In a motorised view camera, a pair of these holds a round disc, 250 mm across and 8 mm thick, upright on a flat platform 6 mm thick. Measured from the platform's centre and top face, the disc's back face lies 15 mm behind the centre and its axis 138 mm up, so its lowest edge clears the platform by 13 mm; a window in the disc reaches 13 mm to each side of the middle plane, and behind the disc stand two round bosses of 26 mm radius, centred 46 mm to each side and 58.3 mm up. Each piece takes about 2 N m fore and aft, the disc must stand square and return to its place after removal, and the yearly need is 40.

Squareness comes from one piece with two faces, so I profile the bracket from its side in 6061: foot and upright are cut in the same clamping.

Between window and boss there is a narrow strip of disc. An 11 mm thick bracket on a mid-plane 21 mm out keeps 2.5 mm from the window, and at 40 mm tall its top corner passes the boss by 0.8 mm. The foot is 35 mm long and runs forward under the disc, where it is 12 mm high. Its back slopes up to the upright, which puts depth where the moment is: near the root about 20 mm, so 2,000/(11 × 20²/6) = 2.7 MPa.

Two M5 threads in the foot and one in the upright clamp it. A sliding hole for a 4 mm dowel in each face brings the disc back to its place. The inner corner has a 2 mm radius for the cutter.

The model, in CadQuery:

```python
"""Bracket. Stands on the platform and carries the rear disc against its upright face.
x = 0 is the platform's centre, with +x forward, and z = 0 its top face; y = 0 is the bracket's own mid-plane, 21 mm to one side of that centre."""

import cadquery as cq

RUN = 0.03
LEAD_IN = 0.3
PITCH = {2: 0.4, 2.5: 0.45, 3: 0.5, 4: 0.7, 5: 0.8}  # ISO 261
LARGE_T = 8
REAR_FRONT = -7
REAR_BACK = REAR_FRONT - LARGE_T
BRACKET_T = 11
BRACKET_HEEL = -36
BRACKET_TOE = -1
TOE_H = 12
HEEL_H = 18
BRACKET_H, BRACKET_TOP, BRACKET_FILLET = 40, -27, 2
BRACKET_SCREWS_X, BRACKET_DOWEL_X, BRACKET_SCREW_Z, BRACKET_DOWEL_Z = (-29, -8), -19, 33, 22
DOWEL_D = 4


def tapped(size, depth):
    """A blind thread down from the origin, over a core hole that runs on to the drill's point."""
    core, drilled = (size - PITCH[size]) / 2, depth + 3 * PITCH[size]
    return (
        cq.Workplane("XZ")
        .polyline([(0, 0), (size / 2, 0), (size / 2, -depth), (core, -depth), (core, -drilled), (0, -drilled - core * 0.36)])
        .close()
        .revolve(360, (0, 0), (0, 1))
        .val()
    )


BRACKET_OUTLINE = [(BRACKET_HEEL, 0), (BRACKET_TOE, 0), (BRACKET_TOE, TOE_H), (REAR_BACK, TOE_H),
                   (REAR_BACK, BRACKET_H), (BRACKET_TOP, BRACKET_H), (BRACKET_HEEL, HEEL_H)]
BRACKET_THREAD_L, DOWEL_HOLE_L = 7.5, 6.5

underside = cq.Workplane(cq.Plane(origin=(0, 0, 0), xDir=(1, 0, 0), normal=(0, 0, -1)))
upright = cq.Workplane("YZ", origin=(REAR_BACK, 0, 0))

thread = tapped(5, BRACKET_THREAD_L)
bracket = (
    cq.Workplane("XZ")
    .polyline(BRACKET_OUTLINE)
    .close()
    .extrude(BRACKET_T / 2, both=True)
    .edges(cq.selectors.NearestToPointSelector((REAR_BACK, 0, TOE_H)))
    .fillet(BRACKET_FILLET)
)
bracket = (
    bracket.copyWorkplane(underside)
    .pushPoints([(x, 0) for x in BRACKET_SCREWS_X])
    .cutEach(lambda loc: thread.moved(loc), True)
    .copyWorkplane(upright)
    .pushPoints([(0, BRACKET_SCREW_Z)])
    .cutEach(lambda loc: thread.moved(loc), True)
)
bracket = (
    bracket.copyWorkplane(underside)
    .pushPoints([(BRACKET_DOWEL_X, 0)])
    .cskHole(DOWEL_D + RUN, DOWEL_D + 2 * LEAD_IN, 90, DOWEL_HOLE_L)
    .copyWorkplane(upright)
    .pushPoints([(0, BRACKET_DOWEL_Z)])
    .cskHole(DOWEL_D + RUN, DOWEL_D + 2 * LEAD_IN, 90, DOWEL_HOLE_L)
)

result = bracket
```
